Each end of a carrier's load well is closed by a wall, 20 a year in all. Zero is the top of the end deck on the centre line, with y pointing away from the load. The wall's back lies at y = 0 against a beam that reaches from z = -145 to -5, and against two corner posts whose outer sides are at x = ±1,317.

It must wrap round the posts, and stop short of covers that begin at y = 60. Light curtains are fixed to its load side by M5 screws at x = ±1,245, z = 50 and 380, with a cable for each at x = ±1,240, z = 110. An angle welded along its foot passes on 10 kN from the pallet guide, pushing toward the beam. The covers beside it end at z = 450.

The 10 kN pushes the wall flat against a beam, so the sheet is only squeezed and needs little strength of its own. I use 2.5 mm S235, laser cut and bent, which welds readily to the posts and the beam.

The sides fold back round the posts, 2,640 mm over the outside, which leaves 0.5 mm at each post. They end at y = 58, 2 mm short of the covers. The foot reaches down to z = -135, so it overlaps nearly all of the beam.

A wide thin sheet would wave along its free top edge. I fold that edge 25 mm toward the load at z = 452, which stiffens it and puts a small roof over the light curtains. Their screws get 5.5 mm holes for through bolts, and each cable a 15 mm hole with room for a grommet.

The part in build123d (millimetres):

```python
"""Well wall."""

from functools import cache
from math import atan2, cos, pi, sin
from build123d import *

FORE = (0, -1, 0)
SIDES = (1, -1)
CLEAR = {3: 3.4, 4: 4.5, 5: 5.5, 6: 6.6, 8: 9, 10: 11, 12: 13.5, 16: 17.5}
HALF_W = 1320
BAY_Z = 505
DECK_Z = 650
WALL_Y = 2090
TOP_WAY_D = 15
WALL_T = 2.5
HOUSING_Z = 1100
HOUSING_Y = 2150
CURTAIN_X = 1245
CURTAIN_SCREW_ZS = (700, 1030)


def facing(point, way):
    return Location(Plane(origin=point, z_dir=way))


def contour(plane, *corners):
    """A polygon; a third number rounds that corner."""
    if sum(a[0] * b[1] - a[1] * b[0] for a, b in zip(corners, corners[1:] + corners[:1])) < 0:
        corners = corners[::-1]
    with BuildSketch(plane) as sketch:
        Polygon(*[c[:2] for c in corners], align=None)
        for u, v, radius in (c for c in corners if len(c) > 2):
            fillet(sketch.vertices().sort_by_distance((u, v, 0))[0], radius)
    return sketch.sketch


def folded(plane, path, t, r):
    """The section of a sheet that lies to the left of path, with bends of inner radius r."""
    ways = [atan2(b[1] - a[1], b[0] - a[0]) for a, b in zip(path, path[1:])]
    near, far = [], []
    for (u, v), before, after in zip(path, ways[:1] + ways, ways + ways[-1:]):
        turn = (after - before + pi) % (2 * pi) - pi
        reach, way = t / cos(turn / 2), before + turn / 2
        near.append((u, v, r + t * (turn > 0)) if turn else (u, v))
        far.append((u - reach * sin(way), v + reach * cos(way), *([r + t * (turn < 0)] if turn else [])))
    return contour(plane, *near, *far[::-1])


def stud(points, way, d, length, mode=Mode.ADD):
    with Locations(*[facing(p, way) for p in points]):
        Cylinder(d / 2, length, align=(Align.CENTER, Align.CENTER, Align.MIN), mode=mode)


def holes(points, way, d, depth):
    stud(points, way, d, depth, Mode.SUBTRACT)


@cache
def make_well_wall():
    low, top, flat = BAY_Z + 10 - DECK_Z, HOUSING_Z - DECK_Z, HALF_W - 4 * WALL_T
    lap = HOUSING_Y - WALL_Y - 2
    with BuildPart() as wall:
        extrude(folded(Plane.XY.offset(2), [(-HALF_W, lap), (-HALF_W, -WALL_T), (HALF_W, -WALL_T), (HALF_W, lap)], WALL_T, WALL_T), top - 12)
        extrude(folded(Plane.YZ, [(0, low), (0, top + 2), (-25, top + 2)], WALL_T, WALL_T), flat, both=True)
        holes([(s * CURTAIN_X, 0, z - DECK_Z) for s in SIDES for z in CURTAIN_SCREW_ZS], FORE, CLEAR[5], WALL_T)
        holes([(s * (CURTAIN_X - 5), 0, 110) for s in SIDES], FORE, TOP_WAY_D, WALL_T)
    return wall.part


result = make_well_wall()
```
